- Glazes all six window openings of a toy SUV's cabin and hides the empty inside. 100,000 a year.
- Datum: floor under the car's middle; x forward, z up; mm.
- The cabin's outer skin is a smooth loft. Each row gives z: rear x, front x, half width; bows of side, rear, front; rear and front corner radii.
  - 117: -63.4, 39.5, 29.3; 1.3, 3, 5.5; 8, 3.6
  - 126: -62.2, 36, 28.7; 1.7, 3, 5.5; 8, 3.6
  - 139.8: -58.3, 30.2, 25; 2.4, 3, 5; 7, 3.6
  - 142.2: -54, 28, 23.8; 2.4, 2.6, 5; 6, 3.6
  - 144.2: -38, 15, 20.5; 2.2, 2, 4; 6, 4
  - 145: -22, -1, 9; 1, 1, 1.5; 4, 4
- The cabin wall is 1.3 thick. Openings lie between z 126.3 and 139.4.
- Two 5.4 pegs hang from the roof at x -42 and 6, y 0. A thinner post continues down from the rear one.
- It enters from below, is fixed with solvent cement on the two pegs, and carries no load.

Six separate panes would mean six pieces to place by hand. One hood that fills the cabin glazes all the openings at once, and its roof, which nobody sees, ties them together.

It is injection moulded in smoked polystyrene, which is clear enough to look like glass and dark enough to hide the inside. The outside follows the cabin's inner face with a gap of 0.1 mm, and the wall is 1.0 mm. Since the cabin narrows upward, the hood draws straight off its core. The sprue can stand on the hidden top, but must be cut off flush, since only 0.1 mm is free between the hood and the cabin's roof.

The lower edge lies at z 124.8, which is 1.5 mm below the lowest opening, so no edge shows.

The rear peg enters a round 5.5 mm hole and fixes the position. The front peg enters a slot 6.3 mm long and 5.5 wide. The extra 0.8 mm takes up any difference in shrinkage over the 48 mm between the pegs, while the slot's sides still stop the hood from turning.

CAD program (build123d, mm):

```python
"""Window insert."""

from functools import cache
from math import atan2, sin
from build123d import *

PLAY = 0.1
CABIN_ROWS = ((117, -63.4, 39.5, 29.3, 1.3, 3, 5.5, 8, 3.6), (126, -62.2, 36, 28.7, 1.7, 3, 5.5, 8, 3.6), (139.8, -58.3, 30.2, 25, 2.4, 3, 5, 7, 3.6),
              (142.2, -54, 28, 23.8, 2.4, 2.6, 5, 6, 3.6), (144.2, -38, 15, 20.5, 2.2, 2, 4, 6, 4), (145, -22, -1, 9, 1, 1, 1.5, 4, 4))
BELT_Z = 125.2
SHELL_T = 1.3
GLASS_T = 1
GLASS_PEGS = (-42, 6)
GLASS_SEAT_D = 5.4
GLASS_SLOT = 0.8


def flowing(rings):
    """A smooth loft guided by rings. A ring lists points on its outline, and between them the corners that its curves bend toward."""
    rings = [[Vector(p) for p in [*ring, ring[0]]] for ring in rings]
    joints = [rings[0], *[[(p + q) / 2 for p, q in zip(a, b)] for a, b in zip(rings[1:-2], rings[2:-1])], rings[-1]]
    bands = list(zip(joints, rings[1:-1], joints[1:])) or [rings]
    spans = range(0, len(rings[0]) - 1, 2)
    faces = [Face.make_bezier_surface([ring[k:k + 3] for ring in band]) for band in bands for k in spans]
    caps = [Face(Wire([Edge.make_bezier(*ring[k:k + 3]) for k in spans])) for ring in (rings[0], rings[-1])]
    return Solid(Shell(faces + caps))


def panels(start, guide, end, count):
    """One curve of a ring as count shorter ones."""
    point = lambda u, v: start * ((1 - u) * (1 - v)) + guide * (u + v - 2 * u * v) + end * (u * v)
    return [point(k / count, (k + j) / count) for k in range(count) for j in (0, 1)]


def plan(row, t=0, z=0):
    """The ring of the body's outline at one height: four bowed sides and four round corners, t inside the skin."""
    _, rear, front, half, bow, rear_bow, front_bow, rear_r, front_r = row
    rear, front, half = rear + t, front - t, half - t
    a, b, y = rear + rear_bow, front - front_bow, half - bow
    rear_r, front_r = max(rear_r - 0.8 * t, 1), max(front_r - 0.8 * t, 1)
    guide = lambda crown, corner, f: Vector(corner) + (Vector(crown) - Vector(corner)) * 2 / (1 + f)
    nose, tail = guide((front, 0, z), (b, 0, z), front_r / y), guide((rear, 0, z), (a, 0, z), rear_r / y)
    flank = guide(((a + b) / 2, half, z), ((a + b) / 2, y, z), (rear_r + front_r) / (b - a))
    left = []
    for corner, r, before, after in ((Vector(b, y, z), front_r, nose, flank), (Vector(a, y, z), rear_r, flank, tail)):
        left += [corner + (before - corner).normalized() * r, corner, corner + (after - corner).normalized() * r, after]
    ring = [*left, *[Vector(p.X, -p.Y, z) for p in left[-2::-1]], nose, left[0]]
    return [p for k, count in enumerate((1, 6, 1, 3, 1, 6, 1, 3)) for p in panels(*ring[2 * k:2 * k + 3], count)]


@cache
def skin(rows, t=0):
    """The solid through plan rows, or with a wall t the room in it, which runs out below."""
    rings = []
    for k, row in enumerate(rows):
        a, b = rows[max(k - 1, 0)], rows[min(k + 1, len(rows) - 1)]
        flat = sin(atan2(a[3] - b[3], b[0] - a[0])) if k else 1
        rings.append(plan(row, t, row[0] - t * flat))
    return flowing(rings)


@cache
def window_insert_parts():
    with BuildPart() as outer:
        add(skin(CABIN_ROWS, SHELL_T + 0.1))
        split(bisect_by=Plane.XY.offset(BELT_Z - 0.4))
        # a hole locates it on the rear peg, and a slot takes the front one
        with BuildSketch(Plane.XY.offset(135)):
            with Locations((GLASS_PEGS[0], 0)):
                Circle((GLASS_SEAT_D + PLAY) / 2)
            with Locations((GLASS_PEGS[1], 0)):
                SlotOverall(GLASS_SEAT_D + PLAY + GLASS_SLOT, GLASS_SEAT_D + PLAY)
        extrude(amount=11, mode=Mode.SUBTRACT)
    return outer.part, skin(CABIN_ROWS, SHELL_T + 0.1 + GLASS_T)


outer, room = window_insert_parts()
with BuildPart() as glass:
    add(outer)
    add(room, mode=Mode.SUBTRACT)

result = glass.part
```
